A lid is wanted for the battery compartment under a small robot. A teacher opens it from below with a screwdriver, with nothing else taken off.

Datum: the compartment's mouth, under the middle of the battery; y rearward, z up. Inside, the compartment measures 70.8 × 38.8, with front and side walls 1.3 thick at the mouth. Its rear wall is the outer wall of the robot's base, 1.6 thick, and hangs 1 below the mouth. Bosses for 2.9 tapping screws stand at x ±40, y 3.

The battery is 69 × 37 × 19, weighs 92 g and lies along x. Its long edges are rounded to 8.5, and its underside is at z 2. A foam pad, 40 × 20 and 3 thick when free, goes between it and the lid. Leads leave through the front wall, no lower than z 5.2. The castor's cup begins at y 19.2 and hangs lower than the lid, which must drop straight past it.

The floor is 20.5 below the mouth. 20,000 a year.

A flat ABS plate 1.5 thick is enough: it carries a 92 g battery and the light push of a pad squeezed from 3 to 2. Its outer face stays 19 above the floor.

The rear edge stops at y 18.1, which leaves 1.1 to the castor's cup on the way down. The sides and the front cover the compartment's walls, and the outline widens to an ear round each screw.

The two screws lie on one line, but the lid bears on the side walls ahead of it and behind it, so it can't tilt. Two lips, 1.2 thick and 4.5 high, stiffen the front and rear edges and place the lid before the screws go in. They fit beside the battery because its long edges are rounded, and the front one ends below the leads.

The mould parts at the inner face. The core forms the lips and screw holes, and no slide is needed.

The part in CadQuery (millimetres):

```python
"""Battery lid. Its inner face lies on z = 0, under the middle of the pack; its two lips stand up inside the compartment."""

import cadquery as cq

PITCH = 8  # hole grid of every frame piece
HOLE = 3.3  # clearance for M3
DRAFT = 1
BASE_L = 148
BASE_Y = 40  # middle, behind the axle
BASE_WALL = 1.6
TAIL_Y = BASE_Y + BASE_L / 2
CASTOR_Y = TAIL_Y + PITCH
CUP_D = 19.6
POST_Y = (-PITCH, 13 * PITCH)
FOOT_Y = (POST_Y[0], POST_Y[1] - 2 * PITCH)  # first column of each foot
FOOT_PEG_X = 5 * PITCH
PACK = (69, 37, 19)  # two 18650 cells side by side
PACK_PLAY = 0.9
PACK_Y = TAIL_Y - BASE_WALL - PACK_PLAY - PACK[1] / 2
BOX_ROOM = (PACK[0] + 2 * PACK_PLAY, PACK[1] + 2 * PACK_PLAY)
BOX_WALL = 1.3  # at its mouth
LID_T = 1.5
LID_LIP = (1.2, 4.5, 0.5)  # thickness, height, play
LID_CLEAR = 1.1  # it comes out past the castor's cup
LID_SCREW = (FOOT_PEG_X, FOOT_Y[1] + PITCH)
SIDES = (1, -1)

thick, height, play = LID_LIP
side, front, rear = BOX_ROOM[0] / 2 + BOX_WALL, BOX_ROOM[1] / 2 + BOX_WALL, CASTOR_Y - CUP_D / 2 - LID_CLEAR - PACK_Y
x, y = LID_SCREW[0], LID_SCREW[1] - PACK_Y
half = [(side, -front), (side, y - 1.5 * PITCH), (x + PITCH / 2, y - PITCH / 2), (x + PITCH / 2, y + PITCH / 2),
        (side, y + 1.5 * PITCH), (side, rear)]
outline = half + [(-px, py) for px, py in reversed(half)]

lid = (
    cq.Workplane("XY")
    .polyline(outline).close()
    .extrude(-LID_T)
    .edges("|Z").fillet(1.5)
    .faces("<Z").edges().fillet(0.6)
    .faces(">Z").workplane(origin=(0, 0, 0))
    .pushPoints([(s * x, y) for s in SIDES])
    .hole(HOLE)
)
lips = (
    cq.Workplane("XY")
    .pushPoints([(0, rear - thick / 2), (0, play + (thick - BOX_ROOM[1]) / 2)])
    .rect(BOX_ROOM[0] - 2 * play, thick)
    .extrude(height, taper=DRAFT)
)

result = lid.union(lips)
```
